Four thin wires run along a drone's hollow arm, which is open underneath. They must be held in, yet stay within reach for repair. Datum: rotor axis x 0, hinge axis x -42, arm's underside z 25.2; mm.

- Channel: 12.6 wide, roof at z 30.3.
- Arm's seats at z 26.6: a 2.0 hole at x -29.5, and a pilot for a 1.7 countersunk screw, head 3.4, at x -18.5.
- Foam pad 6.5 x 10 x 5.5, stuck on at x -24, is to press the wires to the roof, squeezed by about a quarter.
- Motor housing: radius 6.7 about x -8.4. Pod's rim: radius 12.7 about x 0.
- Wires curl round the hinge; keep 7.5 from its axis.
- The arm swings with 0.1 below its underside, so nothing may stand proud.
- 400,000 a year.

A flat ABS strip, 1.1 mm thick, lies flush in the channel with 0.15 mm a side. It ends 8.1 mm from the hinge axis, which leaves the wires free to curl, and a round cut of 6.9 mm radius clears the motor housing.

The strip's upper face is at z 26.3, 4.0 mm below the roof, so the 5.5 mm pad is squeezed by 27%.

One screw is enough, because a 1.8 mm peg, 2.5 mm long, keeps the strip from turning about it. The screw is countersunk to keep the underside flush. Its cone takes 0.75 mm of depth, so a boss 0.3 mm high thickens the strip there and leaves 0.65 mm of plastic under it. An equal boss stands at the peg, so the strip lies level. The peg doesn't hold its end up: the pad pushes the strip down 5.5 mm from the screw, and each newton lowers the hinge end by about 0.07 mm. A soft open-cell foam presses with some 4 kPa, or 0.3 N on 65 mm², and lowers it by 0.02 mm, which creep in the ABS can double. As drawn, that end therefore stands proud of the arm, which it may not. Both bosses must be 0.2 mm high instead of 0.3: on the same seats the strip then lies 0.1 mm inside the arm, with 0.55 mm of plastic under the cone and the pad squeezed by 29%. The foam must stay under 10 kPa at this squeeze, where the drop with creep comes to 0.09 mm. The piece draws straight along z.

CAD program (FreeCAD, mm):

```python
"""Wire cover."""

import math
import FreeCAD as App
import Part
from FreeCAD import Vector

WALL = 1.1
DRAFT = 1.0
LEAD = 0.3
CLEAR_D = 1.9
BOSS_D = 3.4
PEG_D = 1.8
SUNK_HEAD_D = 3.4
ARM_L = 42
ARM_R = 7.8
ARM_Z0 = 25.2
FLANK_T = 1.5
RING_R = 13
BULGE_R = 6.6
STRIP_PEG_X = -29.5
STRIP_SCREW_X = -18.5
STRIP_BOSS_H = 0.3
MODULE = 0.3
PINION_TEETH = 9
GEAR_TEETH = 47
MOTOR_X = -MODULE * (PINION_TEETH + GEAR_TEETH) / 2
STRIP_SEAT_Z = ARM_Z0 + WALL + STRIP_BOSS_H


def lean(height, draft=DRAFT):
    return abs(height) * math.tan(math.radians(draft))


def peg(x, y, d, tip, root):
    """A boss that is d across at the height tip, and widens toward root."""
    height = abs(root - tip)
    return Part.makeCone(d / 2, d / 2 + lean(height), height, Vector(x, y, tip), Vector(0, 0, root - tip))


def pin(x, y, d, tip, root, lead=LEAD):
    """A pin with a lead-in at its tip."""
    shank = Part.makeCylinder(d / 2, tip - lead - root, Vector(x, y, root))
    return shank.fuse(Part.makeCone(d / 2, d / 2 - lead, lead, Vector(x, y, tip - lead)))


def make_wire_cover():
    """Closes the arm's channel from below"""
    half = ARM_R - FLANK_T - 0.15
    x0 = ARM_R + 0.3 - ARM_L
    plate = Part.makeBox(-RING_R - x0, 2 * half, WALL, Vector(x0, -half, ARM_Z0))
    plate = plate.cut(Part.makeCylinder(BULGE_R + 0.3, WALL + 2, Vector(MOTOR_X, 0, ARM_Z0 - 1)))

    bosses = [peg(x, 0, BOSS_D + 0.6, STRIP_SEAT_Z, ARM_Z0 + WALL) for x in (STRIP_PEG_X, STRIP_SCREW_X)]
    part = plate.multiFuse(bosses + [pin(STRIP_PEG_X, 0, PEG_D, STRIP_SEAT_Z + 2.5, STRIP_SEAT_Z)])

    # 90 degree countersink, open at the underside
    hole = Part.makeCylinder(CLEAR_D / 2, WALL + STRIP_BOSS_H + 2, Vector(STRIP_SCREW_X, 0, ARM_Z0 - 1))
    sink = Part.makeCone(SUNK_HEAD_D / 2, 0, SUNK_HEAD_D / 2, Vector(STRIP_SCREW_X, 0, ARM_Z0))
    return part.cut(hole).cut(sink).removeSplitter()


result = make_wire_cover()
Part.show(result)
```
